Twelve brackets hold a robot track to a concrete floor. Each has an upright that is screwed to the track, and this part, which lies on the floor under the upright and carries it.

Measured outward from the upright's track-side face and sideways from its middle:
- The upright is 12.7 mm thick and 150 mm wide. It stands flush with the inner edge.
- A rib 9.5 mm thick stands in the middle, from 12.7 to 82 mm out.
- Two M16 screw heads project from the upright to 27 mm out, 43 mm either side, 80 mm above the floor.
- A cable trough begins 106 mm out.

The floor is drilled on site and takes two M16 anchors, set from above with the track in place. At worst the track lifts one bracket with 1.5 kN and pushes it along with 0.6 kN. There is coolant on the floor. Yearly need: 1,800.

Access for the anchors sets the layout. Their holes lie 56 mm out, 29 mm beyond the screw heads above them, so drill and socket come straight down. Sideways they stand at 43 mm, well clear of the rib. Holes of 20 mm leave an M16 anchor 2 mm all round for drilling errors.

The plate ends 86 mm out, which keeps 20 mm of steel in front of the holes and stays 20 mm off the trough. It is as wide as the upright, 150 mm, so one straight seam joins them.

With 12.7 mm S235 the lift of 1.5 kN, 43 mm from the upright's front, gives 65,000 / (150 × 12.7² / 6) = 16 MPa even without the rib. Outline and holes are laser cut in one go. The two outer corners are rounded to 14 mm, as people walk past them.

The part in CadQuery (millimetres):

```python
"""Anchor foot."""

import cadquery as cq

PLATE_T = 12.7
ANCHOR_W = 150
ANCHOR_PITCH = 86


result = (
    cq.Workplane("XY")
    .box(86, ANCHOR_W, PLATE_T, centered=(False, True, False))
    .edges("|Z and >X")
    .fillet(14)
    .faces(">Z")
    .workplane(origin=(0, 0, 0))
    .pushPoints([(56, -ANCHOR_PITCH / 2), (56, ANCHOR_PITCH / 2)])
    .hole(20)
)
```
